- Tunnel round the main brush of a robot vacuum. It carries brush and drive, and rises and falls with the floor.
- Datum: brush axis, 19.5 mm above the floor; x from the robot's centre plane.
- Brush: Ø39 mm, x −84 to 68.5. It must come out downward.
- Bearing cap at x −90: 13 mm square. Drive boss at x 73.5: Ø20.2 mm, with the gear case fixed 25 mm ahead of and behind the axis.
- Drive motor, on the gear case: Ø27.7 mm, x 35.7 to 73.5, its axis 19.5 mm behind the brush's and 31.2 mm above it.
- Hinge: 42 mm behind the axis at the same height, in open forks outboard of x −70 and 58; 6 degrees up, 7 down.
- Suction duct, 73 × 18 mm, x −45.5 to 27.5, leaving rearward and 30 degrees up, its centre line 4 mm below the axis.
- Clip-on guard below, from 13 mm under the axis; from 16 mm ahead of the axis it ramps up at 31 degrees. Four latches, up to 11.6 mm wide, at x −56 and 40, ahead and behind.
- Surrounding well: x ±91.8.
- Brush torque 0.25 N m at a stall; grit and hair.
- 300,000 a year.

The brush has to drop out for cleaning, so the tunnel is an arch that stays open below, and so are the notches in its end walls for the bearing cap and the drive.

The arch has a radius of 20.8 mm, about 1.3 mm more than the brush, and a 2 mm wall. Its outside passes 0.15 mm from the drive motor, so the wall can't grow outward there. PC-ABS takes the knocks of grit and keeps the head light enough to follow the floor. Two arms run back to the hinge and end in moulded Ø5 stubs, which saves a shaft.

The duct's window is 73.2 × 18.2 mm, which leaves the duct 0.1 mm all round for glue. Two bosses at the drive end take the gear case's screws. Ledges on both sides, 1 mm wide and level with the axis, hold the guard's latches.

The mould parts at the height of the axis. Below it the legs flare slightly, so the core draws downward. The front edge is cut back on a slope to clear the guard's ramp.

CAD program (build123d, mm):

```python
"""Brush housing. z = 0 is the floor, and the robot faces -y; the brush's axis lies at y = -30, z = 19.5."""

import math
from build123d import *

DRAFT = 0.6
PILOT = 2.3
BOSS = 6.4
BELLY_Z = 12
INLET_X, INLET_H, INLET_ANGLE, INLET_DROP = (-44, 26), 15, 30, 4  # the inlet rises from the roller's axis
ROLLER = (-30, 19.5)
HOUSING_X, TUNNEL_R, HOUSING_WALL, HOUSING_Z = (-90, 73.5), 20.8, 2, 6.5
FLOAT_PIVOT = (12, 19.5)
FLOAT_ARMS = (-70, 58)
STUB_D = 5
FLOAT_ARM_H = 7.2
BRUSH_EAR = 25
LATCH_X = (-56, 40)
GUARD_Z = 4.2
RAMP_Y, RAMP_X = (-46, -59), 90  # the guard rises to the belly before roller and gear case
CUT, COMMON = Mode.SUBTRACT, Mode.INTERSECT
SIDE = Plane.YZ  # sketch in y and z, drawn toward +x
INLET = Plane((0, *ROLLER), x_dir=(-1, 0, 0), z_dir=(0, math.cos(math.radians(INLET_ANGLE)), math.sin(math.radians(INLET_ANGLE))))


def lean(height, angle=DRAFT):
    return height * math.tan(math.radians(angle))


def disc(d, *centres):
    with BuildSketch() as sketch:
        with Locations(*(centres or [(0, 0)])):
            Circle(d / 2)
    return sketch.sketch


def pad(width, height, corner=0, *centres):
    """Rectangles about their centres; a third coordinate turns one."""
    with BuildSketch() as sketch:
        with Locations(*[Pos(c[0], c[1]) * Rot(0, 0, c[2] if len(c) > 2 else 0) for c in centres or [(0, 0)]]):
            RectangleRounded(width, height, corner) if corner else Rectangle(width, height)
    return sketch.sketch


def field(xs, ys, corner=0, grow=0):
    return pad(abs(xs[1] - xs[0]) + 2 * grow, abs(ys[1] - ys[0]) + 2 * grow, corner, (sum(xs) / 2, sum(ys) / 2))


def outline(*points, corner=0):
    """A polygon; a third coordinate, or corner, rounds a vertex."""
    if sum(a[0] * b[1] - b[0] * a[1] for a, b in zip(points, points[1:] + points[:1])) < 0:
        points = points[::-1]
    with BuildSketch() as sketch:
        Polygon(*[p[:2] for p in points], align=None)
        for p in points:
            if radius := (p[2] if len(p) > 2 else corner):
                fillet(sketch.vertices().sort_by_distance((p[0], p[1], 0))[0], radius)
    return sketch.sketch


def prisms(sketch, start, end, draft=DRAFT, on=Plane.XY, radius=0):
    """The sketch at start, drawn to end; its sides lean in by draft on the way, and radius rounds the end's edges."""
    solids, way = [], Vector(0, 0, math.copysign(1, end - start))
    for face in sketch.faces():
        solid = Solid.extrude(Pos(0, 0, start) * face, (0, 0, end - start))
        if draft:
            sides = [f for f in solid.faces() if abs(f.normal_at().Z) < 0.5]
            solid = solid.draft(sides, Plane((0, 0, start), z_dir=way), draft)
        if radius:
            solid = solid.fillet(radius, solid.faces().sort_by(Axis((0, 0, 0), way))[-1].edges())
        solids.append(solid.moved(on.location))
    return solids


def draw(sketch, start, end, draft=DRAFT, on=Plane.XY, mode=Mode.ADD, radius=0):
    """A drafted extrusion."""
    add(prisms(sketch, start, end, draft, on, radius), mode=mode)


def at_height(edges, z):
    return edges.filter_by(lambda edge: all(abs((edge @ t).Z - z) < 0.01 for t in (0, 0.5, 1)))


def drill(d, centres, mouth, floor, on=Plane.XY):
    """Plain holes."""
    draw(disc(d, *centres), mouth, floor, 0, on, CUT)


SIDES = (1, -1)  # behind and ahead of the axis


def inlet_window(grow=0):
    return field([-x for x in INLET_X], (-INLET_DROP - INLET_H / 2, INLET_H / 2 - INLET_DROP), 3 + grow, grow)


BRUSH_EARS = [(ROLLER[0] + s * BRUSH_EAR, ROLLER[1]) for s in SIDES]
CAP_SQUARE = 13


def arch(r, foot, flare):
    """An arch about the roller's axis whose legs flare toward foot."""
    y, z = ROLLER
    return (disc(2 * r, ROLLER) & field((y - r, y + r), (z, z + r))) + outline((y - r, z), (y + r, z), (y + r + flare, foot), (y - r - flare, foot))


def ramp_z(y):
    """The height of the guard's underside on its ramp."""
    return GUARD_Z + (BELLY_Z - GUARD_Z) * (y - RAMP_Y[0]) / (RAMP_Y[1] - RAMP_Y[0])


def under_ramp(lift):
    """All that lies under the ramp, raised by lift."""
    foot, tip = RAMP_Y[0], RAMP_Y[1] - 2
    return prisms(outline((foot, GUARD_Z + lift), (tip, ramp_z(tip) + lift), (tip, 0), (foot, 0)), -RAMP_X - 2, RAMP_X + 2, 0, SIDE)


def end_notches():
    """Openings in the housing's ends: for the bearing cap, and for the drive."""
    (y, z), half = ROLLER, CAP_SQUARE / 2 + 0.1
    square = outline((y - half, z + half), (y + half, z + half), (y + half + 0.25, HOUSING_Z), (y - half - 0.25, HOUSING_Z))
    return prisms(square, HOUSING_X[0] - 1, HOUSING_X[0] + 4, 0, SIDE) + prisms(arch(10.3, HOUSING_Z, lean(z - HOUSING_Z)), HOUSING_X[1] + 1, HOUSING_X[1] - 4, 0, SIDE)


def housing_inlet():
    return prisms(inlet_window(1.6), 30, 12, 0, INLET)


y, z = ROLLER
outer, leg = TUNNEL_R + HOUSING_WALL, lean(z - HOUSING_Z)
ends = (HOUSING_X[0], HOUSING_X[1] - 0.2)
with BuildPart() as housing:
    draw(disc(2 * outer, ROLLER), -100, 100, 0, SIDE)
    draw(field(ends, (y - 40, y + 40)), z, 50, mode=COMMON)
    draw(field(ends, (y - outer, y + outer)), z, HOUSING_Z)
    arms = pad(3, FLOAT_PIVOT[0] + 4 - y - TUNNEL_R, 0, *[(x, (FLOAT_PIVOT[0] + 4 + y + TUNNEL_R) / 2) for x in FLOAT_ARMS])
    add(prisms(arms, z, z + FLOAT_ARM_H / 2) + prisms(arms, z, z - FLOAT_ARM_H / 2))
    for x in FLOAT_ARMS:
        draw(disc(STUB_D, FLOAT_PIVOT), x, x + math.copysign(6, x), 0, SIDE)
    draw(disc(BOSS, *BRUSH_EARS), HOUSING_X[1] - 10, HOUSING_X[1], 0, SIDE)
    draw(pad(12, 2 * outer + 2, 0, *[(x, y) for x in LATCH_X]), z, z - 2, 0)  # ledges for the guard's latches
    add(under_ramp(HOUSING_Z - GUARD_Z), mode=CUT)
    with BuildPart(mode=CUT) as tunnel:
        draw(arch(TUNNEL_R, HOUSING_Z, leg), *HOUSING_X, 0, SIDE)
        draw(field((HOUSING_X[0] + 2, HOUSING_X[1] - 2), (y - 40, y + 40)), HOUSING_Z, 50, mode=COMMON)
        fillet(tunnel.edges().filter_by(Axis.X, reverse=True) - at_height(tunnel.edges(), HOUSING_Z), HOUSING_WALL / 2)
    add(end_notches(), mode=CUT)
    add(housing_inlet(), mode=CUT)
    drill(PILOT, BRUSH_EARS, HOUSING_X[1], HOUSING_X[1] - 8, SIDE)

result = housing.part
```
